A robot mower's disc carries three swinging blades at 2,800 rpm. Datum: the lower face of the motor's hub, on its axis, mm.

- Hub: 32 across, with a spigot 12 across and 2.2 long, and three M4 threads on a 24 circle. A screw head lies flush in the spigot; it must not be able to back out.
- Blades: 36 x 18 x 0.8, 3.4 g each, pivoting on a radius of 76 and reaching 25 beyond the pivot. Their upper faces turn 15.4 below the datum.
- Each blade's screw goes into a headed brass insert: 7 across, 7 long, head 9 x 1.
- A blade that strikes a stone must be able to fold back under the disc.
- The guard's wall stands at a radius of about 110.
- Stones, wet grass; must run true. 20,000 a year.

At 2,800 rpm each blade pulls outward with 0.0034 kg x 293² x 0.083 m = 24 N. That is light, but stones are not, so the disc is tough, stiff PA6-GF30. It is injection moulded from one gate on its axis, in the underside of the closed centre, to fill evenly and run true.

Its radius is 94 mm. A folded blade reaches about 90 mm and is covered; a working one stands 7 mm out. The middle is dished up by 12 mm, which keeps the hub's screw heads well above the blades, and the cone stiffens the 3 mm wall. A 6 mm high rim stiffens the edge.

The inserts go in from above, through 13 mm bosses, and their heads rest on top, so a blade cannot pull one down through the disc. The underside clears the blades by 0.4 mm, and shallow reliefs lie round them.

The spigot's socket is closed by a floor 0.2 mm under the hub's screw head. While the disc is on, that screw cannot come out.

CAD program (CadQuery, mm):

```python
"""Cutting disc. Its closed centre lies just under the hub's end screw, which so cannot back out.
z = 0 is the lawn; the brief's datum, the hub's lower face, is at HUB_Z = 51.2."""

import math
import cadquery as cq

WALL = 3
RIB_DRAFT = 0.6
CUT_Z = 35
DISC_R = 94
DISH = (61, 31, 12)
BLADE_PIVOT_R = 76
HUB_PCD = 24
DISC_Z, BLADE_START = CUT_Z + 1.2, 180
INSERT_D = 7
INSERT_LENGTH = 7
RELIEF_R, RELIEF_ANGLE, RELIEF_DEPTH, DISC_CAP = 83, 32, 0.8, (14, 1.4)
PIVOT_POCKETS = [[(-6, 10), (5, 10), (4.5, 13.5), (-6, 13.5)], [(-6, 15), (4, 15), (1.5, 24), (-6, 22)]]  # from a blade's pivot, outward and sideways
HUB_Z = DISC_Z + DISH[2] + WALL
HUB_SPIGOT = 12
HUB_NOSE = 2.2


def lean(height, angle):
    return abs(height) * math.tan(math.radians(angle))


def at(radius, angle):
    return radius * math.cos(math.radians(angle)), radius * math.sin(math.radians(angle))


def lathe(profile):
    """A profile (radius, z, corner radius), turned about z."""
    points = [c[:2] for c in profile]
    sketch = cq.Sketch().polygon([*points, points[0]])
    for corner in profile:
        if len(corner) > 2:
            sketch = sketch.reset().vertices(cq.selectors.NearestToPointSelector((corner[0], corner[1], 0))).fillet(corner[2])
    return cq.Workplane("XZ").placeSketch(sketch.reset()).revolve(360, (0, 0, 0), (0, 1, 0))


def disc_relief():
    """The shallow step in the rim round a blade, and the pockets beside its pivot."""
    base = (0, 0, DISC_Z - 1)
    (x0, y0), (x1, y1) = at(RELIEF_R - 8, RELIEF_ANGLE - 11), at(DISC_R + 8, RELIEF_ANGLE + 3)
    relief = (
        cq.Workplane("XY", origin=base)
        .polyline([(x0, y0), (x1, y1), (DISC_R + 30, 0), (x1, -y1), (x0, -y0)])
        .close()
        .extrude(RELIEF_DEPTH + 1)
        .cut(cq.Workplane("XY", origin=(0, 0, 30)).circle(RELIEF_R).extrude(10))
    )
    for corners in PIVOT_POCKETS:
        for side in (1, -1):
            points = [(BLADE_PIVOT_R + u, side * v) for u, v in corners]
            relief = relief.union(cq.Workplane("XY", origin=base).polyline(points).close().extrude(RELIEF_DEPTH + 1))
    return relief


(outer, inner, rise), (cap, cap_height), socket = DISH, DISC_CAP, HUB_SPIGOT / 2 + 0.05
section = [(0, DISC_Z + rise - cap_height), (cap / 2, DISC_Z + rise - cap_height, 0.8), (cap / 2 + 0.4, DISC_Z + rise), (inner, DISC_Z + rise, 6), (outer, DISC_Z, 6), (DISC_R - 0.1, DISC_Z),
           (DISC_R, DISC_Z + RELIEF_DEPTH), (DISC_R - 0.2, DISC_Z + 6), (DISC_R - 2.4, DISC_Z + 6), (DISC_R - 2.6, DISC_Z + WALL), (outer + 0.6, DISC_Z + WALL, 4), (inner + 0.6, HUB_Z, 8),
           (socket, HUB_Z), (socket, HUB_Z - HUB_NOSE - 0.2), (0, HUB_Z - HUB_NOSE - 0.2)]
disc = lathe(section)

# A round boss for each blade's insert, INSERT_D + 6 across at its tip
boss_r, boss_height = (INSERT_D + 6) / 2, INSERT_LENGTH - 1
boss = cq.Solid.makeCone(boss_r + lean(boss_height, RIB_DRAFT), boss_r, boss_height, cq.Vector(0, 0, DISC_Z + 1))
disc = disc.union(
    cq.Workplane("XY").polarArray(BLADE_PIVOT_R, BLADE_START, 360, 3).eachpoint(lambda loc: boss.moved(loc), True)
)

relief = disc_relief()
for k in range(3):
    disc = disc.cut(relief.rotate((0, 0, 0), (0, 0, 1), BLADE_START + 120 * k))

disc = disc.cut(
    cq.Workplane("XY", origin=(0, 0, DISC_Z - 1))
    .polarArray(BLADE_PIVOT_R, BLADE_START, 360, 3)
    .circle((INSERT_D - 0.04) / 2)
    .extrude(HUB_Z - DISC_Z + 1)
)
disc = disc.cut(
    cq.Workplane("XY", origin=(0, 0, 40))
    .polarArray(HUB_PCD / 2, BLADE_START, 360, 3)
    .circle(4.4 / 2)
    .extrude(20)
)

result = disc
```
